A drone's tilting camera hangs from the frame on four soft dampers; this part joins the two. Origin on the tilt axis at mid-width, x rearward, z up, mm.
- The dampers are bought. Their 3.2 necks grip a 1.6 plate whose top is at z 19.3, at (−13, ±11.5) and (12, ±9.4). The frame is 1.2 above.
- Behind x −3 the body leaves 13.2 either side of the middle.
- The camera is 20 wide. It turns 90° from level to straight down, and its tail sweeps a radius of 14.5.
- On the right, the servo's output reaches y 11.2. It is 4 across, with flats 3 apart from y 9.9, and takes an M1.6 screw in its end. Peak torque 0.04 N·m.
- On the left, a 2 mm knurled pin is the second bearing.
- The camera's leads rise through the middle at x −8, in a bundle up to 8 wide.
- The camera goes in from below.
- 30,000 a year.

The dampers fix a 1.6 mm plate and four 3.2 mm holes; the camera asks for an arm on each side. That makes a yoke, moulded in ABS.

The plate's underside is at z 17.7, about 3 mm above the sweep of the camera's tail. Only the front cross-bar is wider, to reach the front dampers; behind it the plate stays within 12.6 mm of the middle. One opening in front lets the leads through. The plate is also cut away in the middle at the rear, which leaves a strip to each rear damper.

The arms are 11 mm wide and about 2.1 mm thick at the axis, with 0.3 mm between each and the camera. The right arm has a groove, open at the bottom, that slides over the output's flats. It takes the torque, so the screw only has to hold the parts together. The left arm has a 2 mm hole into which the pin is pressed. The mould parts at the top face, and two side pins form the cross holes.

CAD program (CadQuery, mm):

```python
"""Camera carrier. The yoke that hangs on the dampers: one arm keys the servo's output, the other carries a pin.

Drawn in the drone's coordinates: the tilt axis, the brief's origin, is at x -87, z 33.
"""

import math
import cadquery as cq

RIB_DRAFT = 0.5
PIN_HOLE = 2
LEFT, RIGHT = -1, 1
SIDES = (LEFT, RIGHT)
SPLIT = 53.5
TILT_AT = (-87, 0, 33)
OUTPUT_FLATS = 3
OUTPUT_END = 11.2
RIBBON_W = 8
YOKE_IN, YOKE_OUT, YOKE_PLATE, YOKE_TOP = 10.3, 12.4, 1.6, SPLIT - 1.2
DAMPERS = [(-100, 11.5), (-75, 9.4)]
DAMPER_NECK = 3.2
LEAD_WAY = (-95, 0, 6, RIBBON_W + 4)


def both(points):
    return [(x, y * side) for side in SIDES for x, y in points]


def block(x0, x1, y0, y1, root, tip):
    """A rectangular block, narrowing from its root towards its tip."""
    return (
        cq.Workplane("XY", origin=((x0 + x1) / 2, (y0 + y1) / 2, root))
        .rect(x1 - x0, y1 - y0)
        .extrude(tip - root, taper=RIB_DRAFT)
    )


def yoke_groove():
    x, _, z = TILT_AT
    root, tip = z - 8, z + 2.1
    grow = 0.03 + (tip - root) * math.tan(math.radians(RIB_DRAFT))
    return block(
        x - OUTPUT_FLATS / 2 - grow, x + OUTPUT_FLATS / 2 + grow,
        YOKE_IN - 1 - grow, OUTPUT_END + grow,
        root, tip,
    )


x, _, z = TILT_AT
plate, ((front, wide), (rear, _)) = YOKE_TOP - YOKE_PLATE, DAMPERS
a, _, length, width = LEAD_WAY

arm = block(x - 5.5, x + 5.5, YOKE_IN - 0.15, YOKE_OUT + 0.15, plate, z - 4.5)
necks = (
    cq.Workplane("XY", origin=(0, 0, plate))
    .pushPoints(both(DAMPERS))
    .circle(DAMPER_NECK / 2)
    .extrude(YOKE_PLATE)
)

yoke = (
    block(front - 3, rear + 3, -YOKE_OUT - 0.2, YOKE_OUT + 0.2, YOKE_TOP, plate)
    .union(block(front - 3, front + 3, -wide - 3, wide + 3, YOKE_TOP, plate))
    .union(arm)
    .union(arm.mirror("XZ"))
    .cut(necks)
    .cut(yoke_groove())
    .cut(cq.Workplane("XZ", origin=(x, -9, z)).circle(PIN_HOLE / 2).extrude(5))
    .cut(cq.Workplane("XZ", origin=(x, 14, z)).circle(1.8 / 2).extrude(5))
)
for x0, x1 in ((a - length / 2 - 1, a + length / 2), (x + 4, rear + 4)):
    yoke = yoke.cut(block(x0, x1, -width / 2, width / 2, plate - 1, YOKE_TOP + 1))

result = yoke
```
